- Lies between a drone's battery pack and its metal tray, to cushion the pack and stop it from sliding.
- Datum: the pack's centre; x along the pack.
- Pack: 168 × 64 mm, long edges rounded to 5 mm radius, 1.67 kg, soft-sided, held down by a strap.
- Tray: flat to x = ±83, where lips begin to curve up; 64 mm wide. It has two windows, 34 × 36 mm, at x = ±40.
- Four sunk tray screws at x = −71 and 69, y = ±26. A 2 mm hexagon key must reach them with the pad in place.
- Landing: 3 g.
- 50 a year.

A soft pack needs an even bed with some grip, so I cut the pad from 2 mm self-adhesive foam sheet. It measures 156 × 60 mm with 4 mm corners. That ends 5 mm before the tray's lips start to curve, so it sticks down flat, and lies 2 mm inside the pack's sides.

The pack's rounded edges leave 54 mm of its width to rest on the pad. A 3 g landing presses with 49 N on some 6,000 mm² of foam that has metal under it, only about 8 kPa. The pad runs unbroken over the tray's windows, so their edges don't touch the pack's skin.

Four 3 mm holes sit over the tray screws. The 2 mm key, 2.3 mm over its corners, passes through. The screws' heads, some 6 mm across, don't: one backed right out by itself would push the foam off the tray. Loosen all four in turn, one turn at a time, and lift the tray with them; the foam then stays stuck down, and the screws stay in the tray under it.

The part in CadQuery (millimetres):

```python
"""Battery pad. Its middle lies under the pack's centre, and z = 0 is its underside, on the tray.
TRAY_SPACERS (the tray's screws) and BATTERY_X (the pack's centre) are measured from the drone's centre."""

import cadquery as cq

KEY_ROOM = 3
TRAY_SPACERS = [(x, y) for x in (-55, 85) for y in (-26, 26)]
BATTERY_X = 16
PAD_T, BATTERY_PAD = 2, (156, 60)


def foam_pad(size):
    return (
        cq.Workplane("XY")
        .box(*size, PAD_T, centered=(True, True, False))
        .edges("|Z")
        .fillet(4)
    )


pad_holes = (
    cq.Workplane("XY")
    .pushPoints([(x - BATTERY_X, y) for x, y in TRAY_SPACERS])  # a key reaches the tray's screws
    .circle(KEY_ROOM / 2)
    .extrude(PAD_T)
)

result = foam_pad(BATTERY_PAD).cut(pad_holes)
```
